The right chest lamp of a toy robot shines through a dark window that should look like part of the chest.

Seen from the front, positions are (outward, up) in mm from the window's lower inner corner.

- Window: corners at (0, 0), (15.2, 3.3), (18.2, 12.8), (12.7, 12.8) and (0, 5.1), the second rounded to a radius of 1, cut straight from front to back.
- Chest plate: ABS, 1.8 thick. Its face leans back about 11° and falls away some 5 mm from the window's inner to its outer end.
- Lamp: 3 mm LED with a 3.8 collar, 4.2 long in front of it, at (9.2, 7.1), pointing straight ahead. Its collar sits about 8 mm behind the plate's face.
- The lens is fitted from behind, holds the lamp, and must survive drops and a child's thumb.
- When off, the lamp should hardly show.
- 60,000 a year.

Smoked polycarbonate hides the lamp when it is off and does not crack under a thumb. I mould the lens with the plate's own curved face, so the pane sits flush in the window with 0.1 mm of gap all round.

Behind the plate a flange 1.2 mm thick reaches 1.4 mm past the opening. It stops the pane from coming out forward and gives a hidden land for the cement, which has to hold a thumb's push. Pane and flange together make 3 mm behind the opening.

The lamp needs no holder of its own. A tapered tube, 5.4 mm across at its mouth, grows from the back of the lens and takes the LED in a bore 4.4 mm deep, until the collar meets the rim. The bore is 0.04 mm wider than the LED at its end and more at its mouth, so it does not grip: a drop of cement round the collar keeps the lamp in. The tube points straight ahead although the pane slopes, so the lamp faces forward and the tool still opens in one direction. The pane's face is tilted about 19° to the bore's square end, and this wedge bends the light some 12° inward and down.

The model, in CadQuery:

```python
"""Right lens. X runs toward the robot's left, Y up and Z forward; the window's lower inner corner is at X -15.8, Y 196.2."""

import math
import cadquery as cq

WALL = 1.8
BOSS_DRAFT = math.tan(math.radians(0.6))
CHEST = [(-69.6, 170), (12, 170), (12, 243), (-32, 237.5, 30), (-60.6, 217.3, 2)]
CHEST_LEVELS = [(0, 0, 0, 0), (12, 0, 0.5, 1.3), (24, 0.2, 2, 3.7), (33, 0.6, 4.4, 6.7), (40, 1.2, 7.6, 11.4), (45.5, 2.1, 12.4, 19.5), (49.5, 3.2, 18, 29.5)]
LENS, LENS_LAMP = [(15.8, 196.2), (31, 199.5, 1), (34, 209), (28.5, 209), (15.8, 201.3)], (25, 203.3)
LED_D, LED_L, LAMP_TUBE_D = 3, 5.2, 5.4


def polygon(points, insets, z):
    """An anticlockwise outline from corners (x, y) or (x, y, radius), drawn at a height z with each edge set in by its inset."""
    count = len(points)
    insets = insets * count if len(insets) == 1 else insets
    ways = [(cq.Vector(*points[(k + 1) % count][:2]) - cq.Vector(*points[k][:2])).normalized() for k in range(count)]
    corners, radii, turns = [], [], []
    for k, point in enumerate(points):
        before, after = ways[k - 1], ways[k]
        sine = before.cross(after).z
        corners.append(cq.Vector(point[0], point[1], z) + (after * insets[k - 1] - before * insets[k]) * (1 / sine))
        radius = point[2] if len(point) > 2 else 0
        radii.append(radius and max(radius - math.copysign(1, sine) * min(insets[k - 1], insets[k]), radius / 8))
        turns.append(math.atan2(abs(sine), before.dot(after)) / 2)
    legs = [radius * math.tan(turn) for radius, turn in zip(radii, turns)]
    room = [0.96 * (corners[k] - corners[k - 1]).Length / (legs[k] + legs[k - 1] + 1e-9) for k in range(count)]
    legs = [leg * min(1, room[k], room[(k + 1) % count]) for k, leg in enumerate(legs)]
    edges = []
    for k, corner in enumerate(corners):
        start, end = corner - ways[k - 1] * legs[k], corner + ways[k] * legs[k]
        if legs[k]:
            edges.append(cq.Edge.makeTangentArc(start, ways[k - 1], end))
        edges.append(cq.Edge.makeLine(end, corners[(k + 1) % count] - ways[k] * legs[(k + 1) % count]))
    return cq.Wire.assembleEdges(edges)


def taper(at, d, narrow, wide):
    """A drafted boss or hole: d across at the height narrow, and growing toward wide."""
    height = abs(wide - narrow)
    cone = cq.Solid.makeCone(d / 2, d / 2 + BOSS_DRAFT * height, height, cq.Vector(*at, narrow), cq.Vector(0, 0, math.copysign(1, wide - narrow)))
    return cq.Workplane(obj=cone)


def chest_skin(wall=0.0):
    rows = [(-x, *rest) for x, *rest in CHEST_LEVELS[:0:-1]] + CHEST_LEVELS
    sections = []
    for before, row, after in zip(rows[:1] + rows, rows, rows[1:] + rows[-1:]):
        insets = [row[k] + wall * math.hypot(1, (after[k] - before[k]) / (after[0] - before[0])) for k in (1, 2, 3)]
        sections.append(polygon(CHEST, [wall, wall, *insets], row[0]))
    side = cq.Plane(origin=(0, 0, 0), xDir=(0, 0, -1), normal=(1, 0, 0))
    return cq.Workplane(obj=cq.Solid.makeLoft(sections).moved(cq.Location(side)))


def lens_prism(less, z0, z1):
    return cq.Workplane("XY").newObject([polygon(LENS, [less], z0)]).toPending().extrude(z1 - z0)


def lamp_tube(at, mouth, root):
    return taper(at, LAMP_TUBE_D, mouth, root).cut(taper(at, LED_D + 0.04, mouth + LED_L - 0.8, mouth - 1))


LENS_LAMP_DEEP = 51


def chest_lens():
    flange = chest_skin(WALL).intersect(lens_prism(-1.4, 45, 75))
    window = chest_skin().intersect(lens_prism(0.1, 45, 75))
    room = chest_skin(WALL + 1.2).cut(lamp_tube(LENS_LAMP, LENS_LAMP_DEEP, 70))
    return flange.union(window).cut(room)


result = chest_lens().mirror("YZ")
```
